Inside the coil spring of an arm balancer, a small cross piece gathers the pull of two endless bands and hands it to the spring's end plate. Take the spring's axis as datum: a 6 mm adjusting screw runs along it and must pass freely, and the spring is 28 mm inside. Two M4 screws, parallel to the axis and 10 mm to either side, draw the piece toward the end plate. The flat bands are 4.5 mm wide and centred 7.1 mm from the axis, at right angles to the line of the M4 screws. They can't be opened, so they have to be hung on, and they mustn't slip off. Each pulls 395 N along the axis. It is greased, moves with every lift, and is made 200 times a year.

Closed loops ask for open-ended pegs, one on each side. I make these 6 mm across with 5 mm of width for the band, and an 8.5 mm head keeps the loop on.

The pegs share an axis, so the lathe cuts them with a disc between them. The mill then faces that disc from both sides to a bar 9 mm thick, with ends rounded to 27 mm to fit the spring. A 6.4 mm bore clears the adjusting screw, and the M4 threads run through the full 9 mm.

The bar is weakest across the bore, where 2.8 mm of its width remains. The moment is 395 N x 10 mm, which gives about 104 MPa, easy for 7075. Under each peg 1.4 mm is left above the bore. A 25 µm hard anodised layer protects the pegs from the bands' rubbing.

The model, in FreeCAD:

```python
"""Yoke."""

import FreeCAD as App
import Part
from FreeCAD import Vector

LEAD = 0.4  # lead-in chamfer
CORD_Y = 7.1
GROOVE_W = 5
GUIDE_D = 27
DRAW_D = 4
DRAW_V = 10
YOKE_T, YOKE_BORE, YOKE_BLANK_D, YOKE_PEG_D, PEG_HEAD = 9, 6.4, 29, 6, (8.5, 1.2)


def half_section(*points):
    """The section of a round piece, from (radius, height) corners."""
    corners = [Vector(x, 0, z) for x, z in points]
    return Part.Face(Part.makePolygon(corners + corners[:1]))


DRAW_SCREWS = [(v, 0) for v in (-DRAW_V, DRAW_V)]


def yoke_blank():
    r, peg, (head, high), inner, outer = YOKE_BLANK_D / 2, YOKE_PEG_D / 2, PEG_HEAD, CORD_Y - GROOVE_W / 2, CORD_Y + GROOVE_W / 2
    half = [(0, outer + high), (head / 2 - LEAD, outer + high), (head / 2, outer + high - LEAD), (head / 2, outer), (peg, outer), (peg, inner), (r, inner)]
    section = half_section(*half, *[(x, -z) for x, z in reversed(half)])
    return section.revolve(Vector(0, 0, 0), Vector(0, 0, 1), 360)


def make_yoke():  # z runs along its pegs, and y along the adjusting screw
    """A cross bar inside the spring; each band is hung over one of its headed pegs."""
    along = Vector(0, 1, 0)
    guide = Part.makeCylinder(GUIDE_D / 2, YOKE_T, Vector(0, -YOKE_T / 2, 0), along)
    yoke = yoke_blank().common(guide)
    holes = [Part.makeCylinder(YOKE_BORE / 2, 2 * YOKE_T, Vector(0, -YOKE_T, 0), along)]
    for x, z in DRAW_SCREWS:
        holes.append(Part.makeCylinder(DRAW_D / 2, 2 * YOKE_T, Vector(x, -YOKE_T, z), along))  # M4
    return yoke.cut(holes).removeSplitter()


result = make_yoke()
Part.show(result)
```
